We need the foot of a 3 kg robot arm, 600 a year, for dusty workshops. Heights are from the floor; x runs rearward from the vertical axis.

- Pedestal: four M10 on a 194 mm square; Ø10 pins at x 73, y ±98.
- Reducer output: face at height 72, Ø115 pilot, twelve M5 threads on Ø100, 36 mm bore for wires. A Ø34 cable sleeve stands out of the bore, down to height 62, and a Ø5 pin at x 48.3, y -12.9 clocks the output.
- Turning head: Ø192 neck down to height 110, skirt from 131. A lug sweeps radius 116 to 135 above 118.
- Stop block: seat at height 116, up to x 186; tongue 22 wide, 8 deep, x 126 to 160; two M6 at x 177, y ±7. A crash pushes it sideways with 13 kN.
- Socket plate: 190 x 110, at x 224, centred at height 59; six M4 at y ±87, 44 apart.
- Bottom cover: Ø200, four M4 on Ø190.
- Earth: M8 in the foot at x -101, y -75; M4 from below at x 0, y -70, height 56.
- Cable bridge: seat at height 40, facing down; two M3 at x 74, y ±4.
- Zero pin of the turning head: Ø5, from above, at x 125.2, y -31.2.

The arm tips the foot with up to 350 N·m.

Drum, deck and wiring box have to be one stiff piece, and one core forms the room under the deck and in the box. So it is sand cast in iron, upright, with 1.2° of draft and at least 2 mm of stock on machined faces.

The drum is 232 mm across with a wall of 6 to 10 mm, and the head's neck turns inside its open top. The deck is 10 mm thick under the reducer's face. Its twelve screws go in from below, through a 176 mm mouth in the foot that the bottom cover closes.

The crash load decides the roof of the box. It is 20 mm thick under the stop block, and 11.5 mm remains below the keyway. The tongue bears on the keyway's sides, so the two M6 screws only hold the block down.

The foot is 220 mm square and 12 mm thick, with a flat seat at each floor bolt. The box has 5 to 9 mm walls, thinnest near the roof where its sides run into the drum, and opens to the rear with a mouth of 160 x 90 mm, which lets sockets and wires pass behind the plate.

The part in CadQuery (millimetres):

```python
"""Base."""

import math
import cadquery as cq

ZERO_ANGLE, ZERO_PIN = 150, 5
DRAFT = 1.2  # degrees, on sand castings
STOCK = 2  # cast on faces that are machined
LEAD_IN = 0.5
DOWELS = {3: 8, 4: 10, 5: 12}  # at the reducers, diameter and length; each stands out by its diameter
PITCH = {3: 0.5, 4: 0.7, 5: 0.8, 6: 1, 8: 1.25, 12: 1}  # by thread
CLEARANCE = {3: 3.4, 4: 4.5, 5: 5.5, 6: 6.6, 10: 11}
FOOT_SIDE, FOOT_HEIGHT, FOOT_CORNER, FLOOR_BOLT_SQUARE, FLOOR_BOLT_SEAT = 220, 12, 7, 194, 21
FOOT_PINS, FOOT_PIN_D, EARTH_BOLT = [(73, -98), (73, 98)], 10, (-101, -75)
DRUM_R, DRUM_TOP, DRUM_WALL = 116, 128, 8
BOX_BOTTOM, BOX_TOP, BOX_END, BOX_WALL = 3, 115, 224, 6
BOX_PLAN = [(160, -55, 40), (222.5, -90.5, 7), (222.5, 90.5, 7), (160, 55, 40)]
BOX_ROOM = [(60, -51, 8), (160, -55, 32), (207, -81, 8), (207, 81, 8), (160, 55, 32), (60, 51, 8)]
BOX_BLEND, FOOT_BLEND, DRUM_STEP = 20, 4, (110, 1.5)  # the step under the skirt: height, depth
BOX_MIDDLE = (BOX_BOTTOM + BOX_TOP) / 2
BOX_MOUTH = (160, 90)  # clears the tips of the sockets' screws
DECK_UNDER, DECK_SEAT, DECK_TOP = 62, 72, 75
HATCH_D, HATCH_PLATE_D, HATCH_RECESS, HATCH_CIRCLE = 176, 200, 5, 190
BASE_BRIDGE, EARTH_SCREW = (74, 0, 40), (0, -70, DECK_UNDER - 6)
STOP_SEAT, STOP_WIDTH, STOP_SCREWS = 116, 28, [(177, -7), (177, 7)]
STOP_START = 143
STOP_STEPS = [(167, 19), (186, 10)]
STOP_TONGUE, STOP_KEYWAY_END, STOP_BED = (126, 160, 22, 8), 172, 96  # tongue: from x, to x, width, depth; bed: underside of the roof there
PLATE_SCREWS = [(y, z) for y in (-87, 87) for z in (-44, 0, 44)]
SKIRT_PIN = (129, 196)
OUTPUT_D, OUTPUT_CIRCLE, OUTPUT_SCREWS, OUTPUT_SCREW, OUTPUT_BORE = 115, 100, 12, 5, 36  # reducer 1
STRIP_HOLES = 8
UP = (0, 0, 1)
DOWN = (0, 0, -1)
REAR = (1, 0, 0)


def polar(radius, angle, centre=(0, 0)):
    return centre[0] + radius * math.cos(math.radians(angle)), centre[1] + radius * math.sin(math.radians(angle))


def ring(diameter, count, first=0, centre=(0, 0)):
    return [polar(diameter / 2, first + 360 * k / count, centre) for k in range(count)]


def corners(width, height, centre=(0, 0)):
    return [(centre[0] + a * width / 2, centre[1] + b * height / 2) for a, b in ((-1, -1), (1, -1), (1, 1), (-1, 1))]


def oblong(x, y, width, height, radius):
    return [(*spot, radius) for spot in corners(width - 2 * radius, height - 2 * radius, (x, y))]


def at_z(z, spots=((0, 0),)):
    return [(s[0], s[1], z) for s in spots]


def wrap(circles, z, grow=0):
    """The outline at height z of a band round the circles, grown all round."""
    discs = [((x, y), r + grow) for x, y, r in circles]
    if len(discs) == 1:
        return cq.Wire.makeCircle(discs[0][1], cq.Vector(*discs[0][0], z), cq.Vector(0, 0, 1))
    pairs = list(zip(discs, discs[1:] + discs[:1]))
    normals = [math.degrees(math.atan2(b[1] - a[1], b[0] - a[0]) - math.acos((ra - rb) / math.dist(a, b))) for (a, ra), (b, rb) in pairs]
    edges = []
    for k, ((a, ra), (b, rb)) in enumerate(pairs):
        come, go = normals[k - 1], normals[k]
        turn = (go - come) % 360 if ra > 0 else -((come - go) % 360)
        edges.append(cq.Edge.makeThreePointArc(*(cq.Vector(*polar(ra, come + turn * part, a), z) for part in (0, 0.5, 1))))
        edges.append(cq.Edge.makeLine(cq.Vector(*polar(ra, go, a), z), cq.Vector(*polar(rb, go, b), z)))
    return cq.Wire.assembleEdges(edges)


def lean(depth, draft=DRAFT):
    return abs(depth) * math.tan(math.radians(draft))


def drafted(circles, start, end, grow=0, edge=0, draft=DRAFT):
    """A body with that outline at start, which leans in toward end, where its edge is rounded."""
    outlines = [wrap(circles, start, grow), wrap(circles, end, grow - lean(end - start, draft))]
    body = cq.Workplane(obj=cq.Solid.makeLoft(outlines, True))
    if edge:
        body = body.faces(">Z" if end > start else "<Z").edges().fillet(edge)
    return body


def rod(diameter, start, end):
    return cq.Workplane("XY", origin=(0, 0, start)).circle(diameter / 2).extrude(end - start)


def turned(up, spots, side):
    """Round cutters with their mouths at the spots; side runs from the rim of the mouth to the axis."""
    tool = cq.Workplane("XZ").polyline([(0, 0), *side]).close().revolve(360, (0, 0, 0), (0, 1, 0)).val()
    across = (0, 1, 0) if up == REAR else (1, 0, 0)
    return cq.Compound.makeCompound([tool.moved(cq.Plane(spot, across, up).location) for spot in spots])


def bored(up, spots, diameter, depth, fit=False):
    """A round seat with a flat floor; one that fits is H7 and has a lead-in."""
    radius = diameter / 2
    mouth = [(radius + LEAD_IN, 0), (radius, -LEAD_IN)] if fit else [(radius, 0)]
    return turned(up, spots, [*mouth, (radius, -depth), (0, -depth)])


def drill_point(diameter):
    return diameter / 2 / math.tan(math.radians(59))


def drilled(up, spots, diameter, depth):
    radius = diameter / 2
    return turned(up, spots, [(radius, 0), (radius, -depth), (0, -depth - drill_point(diameter))])


def stepped(up, spots, diameter, depth, core, deep):
    """A hole over the deeper one that was drilled for it."""
    return turned(up, spots, [(diameter / 2, 0), (diameter / 2, -depth), (core / 2, -depth),
                              (core / 2, -deep), (0, -deep - drill_point(core))])


def reamed(up, spots, diameter, depth, through=0):
    """With through, the drill goes on through a wall of that thickness."""
    return stepped(up, spots, diameter, depth, diameter - 0.2, max(depth, through) + 1)


def tapped(up, spots, thread, depth):
    core = {8: 6.8}.get(thread, thread - PITCH[thread])
    return stepped(up, spots, thread, depth, core, depth + 2.5 * PITCH[thread])


def pin_seat(up, spots, diameter, wall):
    """Takes the shank of a diamond pin, which can be driven out again from behind."""
    return reamed(up, spots, diameter, DOWELS[diameter] - diameter, wall)


def strip_holes(x=0, y=0):
    return [(x, y - STRIP_HOLES / 2), (x, y + STRIP_HOLES / 2)]


def blended_box():
    """The box's outline, with the hollows by which its sides run into the drum."""
    hollow, root = polar(DRUM_R + BOX_BLEND - 0.5, 46), polar(DRUM_R - 9, 56)
    return [(root[0], -root[1], 7), (hollow[0], -hollow[1], -BOX_BLEND), *BOX_PLAN, (*hollow, -BOX_BLEND), (*root, 7)]


def foot_blend():
    """The cove between the drum and the corners of the foot."""
    left, low = DRUM_R - 2, FOOT_HEIGHT - 1
    right, high = left + FOOT_BLEND + 1.5, low + FOOT_BLEND + 1
    centre = (DRUM_R + FOOT_BLEND - 0.5, FOOT_HEIGHT + FOOT_BLEND - 0.2)
    arc_end = centre[0] - math.sqrt(FOOT_BLEND ** 2 - (high - centre[1]) ** 2)
    return (
        cq.Workplane("XZ")
        .moveTo(left, low)
        .lineTo(right, low)
        .lineTo(right, centre[1] - FOOT_BLEND)
        .threePointArc(polar(FOOT_BLEND, 225, centre), (arc_end, high))
        .lineTo(left, high)
        .close()
        .revolve(360, (0, 0, 0), (0, 1, 0))
        .intersect(cq.Workplane("XY").box(FOOT_SIDE - 4, FOOT_SIDE - 4, DRUM_TOP))
        .cut(drafted([(*EARTH_BOLT, 9.4)], FOOT_HEIGHT + FOOT_BLEND, 0, draft=10))
    )


BASE_PIN = polar(SKIRT_PIN[0], SKIRT_PIN[1] + ZERO_ANGLE)
STOP_END = STOP_STEPS[-1][0]


def base_blank():
    foot, drum = oblong(0, 0, FOOT_SIDE, FOOT_SIDE, FOOT_CORNER), [(0, 0, DRUM_R)]
    step, inset = DRUM_STEP
    stop = oblong((STOP_START + STOP_END) / 2, 0, STOP_END - STOP_START, STOP_WIDTH + 2, 3)
    blank = (
        drafted(drum, BOX_BOTTOM, step)
        .union(drafted(drum, BOX_BOTTOM, DRUM_TOP + STOCK, grow=-inset))
        .union(drafted(blended_box(), BOX_BOTTOM, BOX_TOP, edge=4))
        .union(drafted(foot, BOX_BOTTOM, FOOT_HEIGHT, edge=1.5))
        .union(foot_blend())
        .union(drafted(foot, BOX_BOTTOM, -STOCK - 1))
        .union(drafted(drum, BOX_BOTTOM, -STOCK - 1))
        .union(drafted(stop, BOX_TOP - 1, STOP_SEAT + STOCK))
        .cut(drafted(drum, DRUM_TOP + STOCK + 1, DECK_TOP, grow=-DRUM_WALL - 2, edge=4, draft=2))
    )
    for spot in corners(FLOOR_BOLT_SQUARE, FLOOR_BOLT_SQUARE):
        blank = blank.cut(drafted([(*spot, FLOOR_BOLT_SEAT / 2)], FOOT_HEIGHT + 1, FOOT_HEIGHT - 2, grow=0.5, draft=10))
    return blank


def base_room():
    low, high = BOX_BOTTOM + BOX_WALL, BOX_TOP - BOX_WALL
    mouth = (
        cq.Workplane("YZ", origin=(BOX_END - 14, 0, BOX_MIDDLE))
        .rect(*BOX_MOUTH)
        .extrude(21)
        .edges("|X")
        .fillet(6)
    )
    return (
        cq.Workplane("XY", origin=(0, 0, low))
        .add(wrap(BOX_ROOM, low))
        .toPending()
        .extrude(high - low)
        .faces("<Z or >Z")
        .edges()
        .fillet(4)
        .cut(rod(2 * DRUM_R - 4, DECK_UNDER - STOCK, BOX_TOP))
        .cut(rod(2 * DRUM_R - 4, 0, FOOT_HEIGHT))
        .union(rod(2 * (DRUM_R - DRUM_WALL), FOOT_HEIGHT, DECK_UNDER - STOCK))
        .union(mouth)
        .union(rod(HATCH_D, -STOCK - 2, FOOT_HEIGHT + 1))
        .cut(drafted([(*spot, 7) for spot in strip_holes(*BASE_BRIDGE[:2])], DECK_UNDER, BASE_BRIDGE[2] - STOCK))
        .cut(drafted([(*EARTH_SCREW[:2], 7)], DECK_UNDER, EARTH_SCREW[2] - STOCK))
        .cut(drafted([(DRUM_R - 10, 0, 21), (STOP_SCREWS[0][0] - 10, 0, 21)], BOX_TOP, STOP_BED, edge=3, draft=8))
        .cut(drafted([(*BASE_PIN, 9), (BASE_PIN[0], 0, 9)], BOX_TOP, BOX_TOP - 14, edge=3, draft=8))
    )


base = base_blank().cut(base_room())

# foot, drum rim, stop seat and connector plate seat
base = (
    base
    .cut(cq.Workplane("XY").rect(2 * DRUM_R + 2, 2 * DRUM_R + 2).extrude(-STOCK - 3))
    .cut(cq.Workplane("XY", origin=(0, 0, DRUM_TOP)).rect(2 * DRUM_R, 2 * DRUM_R).extrude(STOCK + 2))
    .cut(
        cq.Workplane("XY", origin=((STOP_START + STOP_END) / 2 + 3, 0, STOP_SEAT))
        .rect(STOP_END - STOP_START + 10, STOP_WIDTH + 24)
        .extrude(STOCK + 2)
    )
    .cut(cq.Workplane("YZ", origin=(BOX_END, 0, BOX_MIDDLE)).rect(200, 136).extrude(7.5))
)

# bottom plate recess and screws
base = base.cut(bored(DOWN, at_z(0), HATCH_PLATE_D + 2, HATCH_RECESS))
base = base.cut(tapped(DOWN, at_z(HATCH_RECESS, ring(HATCH_CIRCLE, 4, 45)), 4, 9))

# underside of the deck, cable way
base = base.cut(bored(DOWN, at_z(DECK_UNDER - STOCK), OUTPUT_CIRCLE + 12, STOCK))
base = base.cut(bored(DOWN, at_z(DECK_UNDER), OUTPUT_BORE - 1.8, DECK_TOP - DECK_UNDER + 1))

# cable bridge seat and screws
base = base.cut(bored(DOWN, at_z(BASE_BRIDGE[2] - STOCK, [BASE_BRIDGE]), 26, STOCK))
base = base.cut(tapped(DOWN, at_z(BASE_BRIDGE[2], strip_holes(*BASE_BRIDGE[:2])), 3, 8))

# earth seat, screw and bolt
base = base.cut(bored(DOWN, at_z(EARTH_SCREW[2] - STOCK, [EARTH_SCREW]), 16, STOCK))
base = base.cut(tapped(DOWN, [EARTH_SCREW], 4, 9))
base = base.cut(tapped(DOWN, at_z(0, [EARTH_BOLT]), 8, FOOT_HEIGHT + 3))

# floor bolts, locating pins
base = base.cut(drilled(DOWN, at_z(0, corners(FLOOR_BOLT_SQUARE, FLOOR_BOLT_SQUARE)), CLEARANCE[10], FOOT_HEIGHT))
base = base.cut(reamed(DOWN, at_z(0, FOOT_PINS), FOOT_PIN_D, FOOT_HEIGHT + 1))

# reducer 1 output screws, pilot and pin
base = base.cut(drilled(DOWN, at_z(DECK_UNDER, ring(OUTPUT_CIRCLE, OUTPUT_SCREWS)), CLEARANCE[5], DECK_SEAT - DECK_UNDER + 0.5))
base = base.cut(bored(UP, at_z(DECK_TOP), OUTPUT_D, DECK_TOP - DECK_SEAT, fit=True))
output_dowel = polar(OUTPUT_CIRCLE / 2, -180 / OUTPUT_SCREWS)
base = base.cut(pin_seat(UP, at_z(DECK_SEAT, [output_dowel]), OUTPUT_SCREW, DECK_SEAT - DECK_UNDER))

# keyway for the stop, stop screws
first, _, wide, deep = STOP_TONGUE
last = STOP_KEYWAY_END - wide / 2
base = base.cut(
    cq.Workplane("XY", origin=((first + last) / 2, 0, STOP_SEAT))
    .slot2D(last - first + wide, wide)
    .extrude(-deep - 0.5)
)
base = base.cut(tapped(UP, at_z(STOP_SEAT, STOP_SCREWS), 6, 10))

# axis 1 zero pin
base = base.cut(reamed(UP, at_z(BOX_TOP, [BASE_PIN]), ZERO_PIN, 8))

# connector plate screws
base = base.cut(tapped(REAR, [(BOX_END, y, BOX_MIDDLE + z) for y, z in PLATE_SCREWS], 4, 7.1))

result = base
```
